- It holds the spring of an overload clutch in a toy's gearbox, and carries that end of the shaft in the gearbox cover.
- Heights count from the clutch gear's face, on which the spring stands.
- Spring: 6.4 mm outside, 0.6 mm wire. It must be held at 4.0 mm, where it pushes with 8.7 N, and with 10 N while the clutch slips.
- The shaft's hub is 4.85 mm across and ends at 4.6 mm. It has a pilot, 7.1 mm deep, for a 2.3 x 8 pan-head screw; the head is 4.4 mm across and 1.9 mm high.
- The PA6 cover's wall lies from 5.6 to 7.1 mm, with a 7.55 mm bore.
- Later a crank is pressed onto the shaft's other end. The screw's head must then rest on the anvil, ahead of everything round it.
- 67 rpm, greased.
- One in each toy, 100,000 a year.

The spring's height sets the slipping torque, so it must not depend on how hard somebody turns a screw. A recess of 4.9 mm, 0.6 mm deep, fits over the hub and bottoms on its end. That puts the spring's seat at 4.0 mm every time.

The 9 mm flange takes the spring and stops 0.15 mm under the cover. Above it a journal of 7.4 mm runs in the 7.55 mm bore and passes right through the wall.

The screw sits in a 4.8 mm well, over a floor of 1.4 mm, so 6.6 mm of it reaches into the hub. Its head ends at 7.9 mm and the cap at 7.7, so the press force goes through the screw and not through the 1.3 mm wall of the journal. Acetal runs well on the PA6 cover, and the stepped round shape moulds without a slide.

The part in FreeCAD (millimetres):

```python
"""Clutch cap. Here z counts from the toy's middle; the clutch gear's face, the brief's zero, is at z = 11.3."""

import math
import FreeCAD as App
import Part
from FreeCAD import Vector

SCREW_HOLE = 2.5
SCREW_WELL = 4.8
LEAD_IN = 0.4  # on what is put into something else
FIRST_PLANE = (9.1, 11.3)
END_FLOAT = 0.15
COVER_TOP = (16.9, 18.4)
CLUTCH_SPRING = dict(wire=0.6, outer=6.4, coils=2, free=7, fitted=4)
CLUTCH_HUB, CLUTCH_CAP = 5, (9, 7.4, 1.4)  # the cap: its flange, its journal, and its floor under the screw


def slope(degrees):
    return math.tan(math.radians(degrees))


def bore(start, end, d):
    return Part.makeCylinder(d / 2, end - start, Vector(0, 0, start))


def spigot(tip, root, d, lead=LEAD_IN):
    """A peg with a lead-in at its tip."""
    neck = tip - lead
    nose = Part.makeCone(d / 2, d / 2 - lead * slope(40), lead, Vector(0, 0, neck))
    return bore(root, neck, d).fuse(nose)


SPRING_SEAT = FIRST_PLANE[1] + CLUTCH_SPRING["fitted"]
CLUTCH_HUB_END = SPRING_SEAT + 0.6
CLUTCH_SCREW_X = CLUTCH_HUB_END + CLUTCH_CAP[2]
CLUTCH_FLANGE_X, CLUTCH_CAP_END = COVER_TOP[0] - END_FLOAT, COVER_TOP[1] + 0.6

flange_d, journal, floor = CLUTCH_CAP
seat = bore(SPRING_SEAT, CLUTCH_FLANGE_X, flange_d).fuse(spigot(CLUTCH_CAP_END, CLUTCH_FLANGE_X, journal))
for hole in (bore(SPRING_SEAT, CLUTCH_HUB_END, CLUTCH_HUB - 0.1),
             bore(SPRING_SEAT, 20, SCREW_HOLE),
             bore(CLUTCH_SCREW_X, 20, SCREW_WELL)):
    seat = seat.cut(hole)

result = seat.removeSplitter()
Part.show(result)
```
